Inside a motor's terminal box, three phase leads meet the user's power cable on three M4 studs at up to 200 V. The studs' hexagon heads, 7 mm across flats and 2.8 high, go in from below and must not turn when the nuts are tightened. The ring lugs are 8 mm wide and must not swing into a neighbour or a fixing screw. The block sits on two round bosses, 6.5 mm across and 54 apart, each tapped M3. From the midpoint between them, an earth screw with a 9 mm seat lies 28.5 mm to the left and 13.5 to the rear, and the leads come up through a slot that starts 13 mm to the rear. The box is 70 mm wide inside at this height. It gets hot beside the motor; 5,000 are made a year.

Clamped studs in a hot box would loosen in a thermoplastic that creeps, so I press the block from phenolic, with everything formed by the mould.

The studs stand 14 mm apart in hexagon pockets 7.4 mm across and 3 deep, so the heads can't turn and don't touch what lies below. Four barriers, 2.4 mm thick and 11 high, leave 11.6 mm between them. An 8 mm lug fits, but can't swing out to either side, and the outer pair guards the fixing screws too.

The base is 22 mm wide under the barriers and only 13 at its ends, which keeps it clear of the earth screw. At 67 mm long it leaves 6.5 mm from screw to end, over two screw diameters in a brittle material. Two recesses, 1.5 mm deep with 0.4 of play and chamfered mouths, drop over the bosses and place the block before its screws go in.

CAD program (CadQuery, mm):

```python
"""Terminal block. Each stud stands between two barriers, which keep its lug from swinging toward a neighbour or a fixing screw;
hexagon pockets keep the studs from turning, and two chamfered recesses locate the block on the box's bosses."""

from math import cos, radians, tan
import cadquery as cq

DRAFT = 2
LEAD_IN = 0.5
CLEAR = {3: 3.4, 4: 4.5, 5: 5.5}
NUT = {4: (7, 3.2), 5: (8, 4.7), 10: (16, 5)}  # ISO 4032, M10 ISO 4035: across flats, height
BOX_DRAFT = 5
BLOCK = (67, 13, 6)
BLOCK_SCREWS = 54
BLOCK_BOSS_D, BLOCK_RECESS, BLOCK_PLAY = 6.5, 1.5, 0.4  # two bosses of the box stand in recesses under the block
STUD_PITCH = 14
STUD_HEAD_POCKET = 3
BARRIER_T, BARRIER_L, BARRIER_H = 2.4, 21, 11


def slope(degrees):
    return tan(radians(degrees))


STUD_OFFSETS = (-STUD_PITCH, 0, STUD_PITCH)


def turned(*points):
    """A round boss or recess, from the (diameter, z) corners of its half section."""
    section = cq.Workplane("XZ").polyline([(d / 2, z) for d, z in points]).close()
    return section.revolve(360, (0, 0), (0, 1))


length, width, height = BLOCK
studs, screws = [(x, 0) for x in STUD_OFFSETS], [(s * BLOCK_SCREWS / 2, 0) for s in (-1, 1)]
seat = BLOCK_BOSS_D + BLOCK_PLAY
mouth = seat + 2 * (BLOCK_RECESS - LEAD_IN) * slope(BOX_DRAFT)

base = (
    cq.Sketch()
    .rect(length, width)
    .rect(len(studs) * STUD_PITCH + BARRIER_T + 1, BARRIER_L + 1)
    .clean()
    .vertices()
    .fillet(1.2)
)
barriers = (
    cq.Sketch()
    .rarray(STUD_PITCH, 1, len(studs) + 1, 1)
    .rect(BARRIER_T, BARRIER_L)
    .reset()
    .vertices()
    .fillet(1)
)
pockets = (
    cq.Workplane("XY")
    .pushPoints(studs)
    .polygon(6, (NUT[4][0] + 0.4) / cos(radians(30)))
    .extrude(STUD_HEAD_POCKET, taper=DRAFT / 2)
)
stud_holes = cq.Workplane("XY").pushPoints(studs).circle((CLEAR[4] + 0.1) / 2).extrude(height, taper=DRAFT / 2)
screw_holes = cq.Workplane("XY").pushPoints(screws).circle((CLEAR[3] + 0.2) / 2).extrude(height, taper=DRAFT / 2)
recess = turned((0, 0), (mouth + 2 * LEAD_IN, 0), (mouth, LEAD_IN), (seat, BLOCK_RECESS), (0, BLOCK_RECESS))

block = (
    cq.Workplane("XY")
    .placeSketch(base)
    .extrude(height, taper=DRAFT)
    .union(cq.Workplane("XY", origin=(0, 0, height)).placeSketch(barriers).extrude(BARRIER_H, taper=DRAFT / 2))
    .cut(pockets)
    .cut(stud_holes)
    .cut(screw_holes)
)
for x, y in screws:
    block = block.cut(recess.translate((x, y, 0)))

result = block
```
